The cover carries everything in a bench syringe pump; 400 a year. Millimetres: x from left as seen from behind, y from back, z from bench.

- **Ends, base:** walls at x 0–2 and 278–280; base at z 12–14, M4 screws x 13/267, y 13/202.8.
- **Deck, z 90:** acetal blocks, M4 threads x 13/52, y 40/80 and x 258/271, y 30/100. Their ⌀8.3×1.2 pits, x 34.5/264.5, y 16/114, take 300 N along x. Post ⌀7.9 at (34.5,60); its ⌀10.5 step stops underneath, where its ⌀13 spring bears and earths it. Belt and key: x 256–273, y 49–71. A foam gasket glued to the deck, outside x 250.5–277, y 37.5–82.5, rings their opening; O-rings under the blocks seal screws and post.
- **Back:** mains panel, M4 threads x 15/149, z 24/78, fittings x 14–56, z 32–71; DB-25 at (224.5,29).
- **Keypad slope:** from y 142, z 56, falling 9°. As (x,distance down): film 228×60 (140,44); keys x 44/66.7 and 125–238.5 every 22.7, down 52/65.5; display 50.3×19 (205,29.5); ⌀3 lamps (47.5/110/144,24.5/34.5), (73,34.5); board 10 below, holes (93.5/166/244,20), (55.4/136.4/181.8/227.2,58.8).

Leaks, ethanol; 18 W inside; earthed.

The deck has to carry thrust between two blocks and keep leaks off the electrics. I use 1.5 mm DC01 steel, punched, bent and powder coated. It also carries the earth connection, through two studs in the deck. Powder insulates, so the deck's underside is masked and stays bare for ⌀10 round each stud and ⌀15 round the post's hole, where the spring earths the post.

One sheet forms the back wall, deck, riser, keypad slope and nose, so the only long seams are at the end walls. All bends have a 1.5 mm inside radius.

Half-sheared pegs, 8 mm across and 0.9 mm high, locate the blocks. The syringe's 209 N and the friction on the rods add up to about 300 N. If one peg took all of it, it would press on the acetal with 300 / (8 × 0.9) = 42 MPa, which acetal bears.

The post's hole is 8.8 mm: it clears the shank by 0.45 mm a side and still stops the 10.5 mm step. An 18 × 28 mm opening passes both belt and key. The 45 × 44 mm window clears the mains fittings by at least 1 mm.

Six louvres in the back let heat out and open downward, so drips run past them. Return flanges underneath hold the nuts for the base screws.

The model, in CadQuery:

```python
"""Cover."""

from math import cos, radians, sin, tan
import cadquery as cq

LENGTH, DEPTH, FOOT_H, PLATE_T = 280, 222, 12, 2
SHEET_T = 1.5
BEND_R = 1.5
BOTTOM = FOOT_H + PLATE_T
DECK, DECK_W = BOTTOM + 76, 131
RISER_H, RISER_LEAN, SHELF_SLOPE, NOSE_LEAN = 34, 18, 9, 12
RISER_FOOT = (DECK_W + RISER_H * tan(radians(RISER_LEAN)), DECK - RISER_H)
NOSE = (DEPTH, RISER_FOOT[1] - (DEPTH - RISER_FOOT[0]) * tan(radians(SHELF_SLOPE)))
CHIN = (DEPTH - (NOSE[1] - BOTTOM) * tan(radians(NOSE_LEAN)), BOTTOM)
CASE_CORNERS = [(0, BOTTOM), (0, DECK), (DECK_W, DECK), RISER_FOOT, NOSE, CHIN]
FLANGE_W, FLANGE_NECK, FLANGE_TAB = 24, 10, 25  # return flanges that carry the base
FOOT_INSET = 13
CLINCH_D = 5.4
FEET = [(x, y) for x in (FOOT_INSET, LENGTH - FOOT_INSET) for y in (FOOT_INSET, CHIN[0] - FOOT_INSET)]
DECK_EARTHS = [(25, 42), (41, 42)]
STUD_D = 4
M4_CLEAR = 4.5
LOUVRE_L, LOUVRE_W, LOUVRE_H = 24, 7.5, 3
LOUVRES = [(x, 48 + 12.7 * row) for x in (204.5, 243) for row in range(3)]
DSUB, DSUB_CUT, DSUB_LEAN, DSUB_POSTS, POST_HOLE = (224.5, 29), (43.6, 11.4), 10, 47.04, 3.1  # DB-25 rear mounting, IEC 60807-3: 42.5 over its round corners
WINDOW_AT, WINDOW = (34.5, 51.5), (45, 44)
PANEL_SCREWS = [(x, z) for x in (15, 149) for z in (24, 78)]
KEY_PITCH, KEY_ROWS = 22.7, (52, 65.5)
KEY_HOLE = (15, 11)
KEYS = [(44 + group + KEY_PITCH * k, s) for group, count in ((0, 2), (81, 6)) for k in range(count) for s in KEY_ROWS]
DISPLAY = (205, 29.5)
LAMPS = [(47.5, 24.5), (47.5, 34.5), (73, 34.5), (110, 24.5), (110, 34.5), (144, 24.5), (144, 34.5)]
DISPLAY_HOLE = (52, 21)
LAMP_HOLE = 3.4
STANDOFF_D = 4.2
STANDOFFS = [(x, 20) for x in (93.5, 166, 244)] + [(KEYS[k][0] + KEY_PITCH / 2, sum(KEY_ROWS) / 2) for k in (0, 4, 8, 12)]
MID = 60
HOLDER_X = 66
HOLDER_L = 63
DRIVE_X = 245
HOLDER_SCREWS = [(x, y) for x in (-53, -14) for y in (-20, 20)]
DRIVE_SCREWS = [(x, y) for x in (13, 26) for y in (-30, 40)]
HOLDER_PEGS, DRIVE_PEGS = ([(x, y) for y in (-44, 54)] for x in (-HOLDER_L / 2, 19.5))  # they locate the blocks and take the thrust
PEG_D = 8
PEG_H = 0.9
CLAMP_X = HOLDER_X - HOLDER_L / 2
POST_WAY = 8.8
BELT_WAY_X, BELT_WAY = 264.5, (18, 28)  # it also lets a key reach the pulley's set screws
SHELF = cq.Plane(
    origin=(0, *RISER_FOOT),
    xDir=(1, 0, 0),
    normal=(0, sin(radians(SHELF_SLOPE)), cos(radians(SHELF_SLOPE))),
)


def case_shell():
    riser_foot = cq.selectors.NearestToPointSelector((LENGTH / 2, *RISER_FOOT))
    return (
        cq.Workplane("YZ", origin=(PLATE_T, 0, 0))
        .polyline(CASE_CORNERS)
        .close()
        .extrude(LENGTH - 2 * PLATE_T)
        .edges(cq.selectors.StringSyntaxSelector("|X") - riser_foot)
        .fillet(BEND_R + SHEET_T)
        .edges(riser_foot)
        .fillet(BEND_R)
        .faces("<X or >X")
        .shell(-SHEET_T)
    )


def louvre_hood():  # the louvre tool leaves flat slopes
    ends = (
        cq.Workplane("XY")
        .polyline([
            (-LOUVRE_L / 2, 0),
            (LOUVRE_L / 2, 0),
            (LOUVRE_L / 2 - LOUVRE_H, -LOUVRE_H),
            (-LOUVRE_L / 2 + LOUVRE_H, -LOUVRE_H),
        ])
        .close()
        .extrude(LOUVRE_W, both=True)
    )
    return (
        cq.Workplane("YZ")
        .polyline([(0, -LOUVRE_W / 2), (0, LOUVRE_W / 2), (-LOUVRE_H, -LOUVRE_W / 2)])
        .close()
        .extrude(LOUVRE_L / 2, both=True)
        .intersect(ends)
    )


def dee(width, height):
    """The outline of a D-subminiature shell, wide side up."""
    return cq.Sketch().trapezoid(width, height, 90 - DSUB_LEAN, angle=180).vertices().fillet(height / 4)


BLOCK_SCREWS = [(HOLDER_X + x, MID + y) for x, y in HOLDER_SCREWS] + [(DRIVE_X + x, MID + y) for x, y in DRIVE_SCREWS]
PEGS = [(HOLDER_X + x, MID + y) for x, y in HOLDER_PEGS] + [(DRIVE_X + x, MID + y) for x, y in DRIVE_PEGS]

cover, hood, socket = case_shell(), louvre_hood(), dee(*DSUB_CUT)

# open underside
underside = cq.Workplane("XY", origin=(LENGTH / 2, FLANGE_W, BOTTOM))
opening = underside.box(LENGTH, CHIN[0] - 2 * FLANGE_W, SHEET_T, centered=(True, False, False)).union(
    underside.box(LENGTH - 2 * FLANGE_TAB, CHIN[0] - FLANGE_W - FLANGE_NECK, SHEET_T, centered=(True, False, False))
)
clinches = cq.Workplane("XY", origin=(0, 0, BOTTOM)).pushPoints(FEET).circle(CLINCH_D / 2).extrude(SHEET_T)
cover = cover.cut(opening).cut(clinches)

# back wall
back_holes = (
    cq.Workplane("XZ")
    .pushPoints([WINDOW_AT])
    .rect(*WINDOW)
    .pushPoints(PANEL_SCREWS)
    .circle(M4_CLEAR / 2)
    .pushPoints([(DSUB[0] + side * DSUB_POSTS / 2, DSUB[1]) for side in (-1, 1)])
    .circle(POST_HOLE / 2)
    .extrude(-SHEET_T)
)
socket_hole = cq.Workplane("XZ", origin=(DSUB[0], 0, DSUB[1])).placeSketch(socket).extrude(-SHEET_T)
cover = cover.cut(back_holes).cut(socket_hole)
for x, z in LOUVRES:
    cover = cover.union(hood.translate((x, 0, z))).cut(hood.translate((x, SHEET_T, z)))

# deck
deck_holes = (
    cq.Workplane("XY", origin=(0, 0, DECK))
    .pushPoints(BLOCK_SCREWS)
    .circle(M4_CLEAR / 2)
    .pushPoints(DECK_EARTHS)
    .circle(STUD_D / 2)
    .pushPoints([(BELT_WAY_X, MID)])
    .rect(*BELT_WAY)
    .pushPoints([(CLAMP_X, MID)])
    .circle(POST_WAY / 2)
    .extrude(-SHEET_T)
)
pegs = cq.Workplane("XY", origin=(0, 0, DECK)).pushPoints(PEGS).circle(PEG_D / 2).extrude(PEG_H)  # half-sheared
cover = cover.cut(deck_holes).union(pegs).cut(pegs.translate((0, 0, -SHEET_T)))

shelf_holes = (
    cq.Workplane(SHELF)
    .pushPoints(KEYS)
    .slot2D(*KEY_HOLE)
    .pushPoints([DISPLAY])
    .rect(*DISPLAY_HOLE)
    .pushPoints(LAMPS)
    .circle(LAMP_HOLE / 2)
    .pushPoints(STANDOFFS)
    .circle(STANDOFF_D / 2)
    .extrude(-SHEET_T)
)
cover = cover.cut(shelf_holes)

result = cover
```
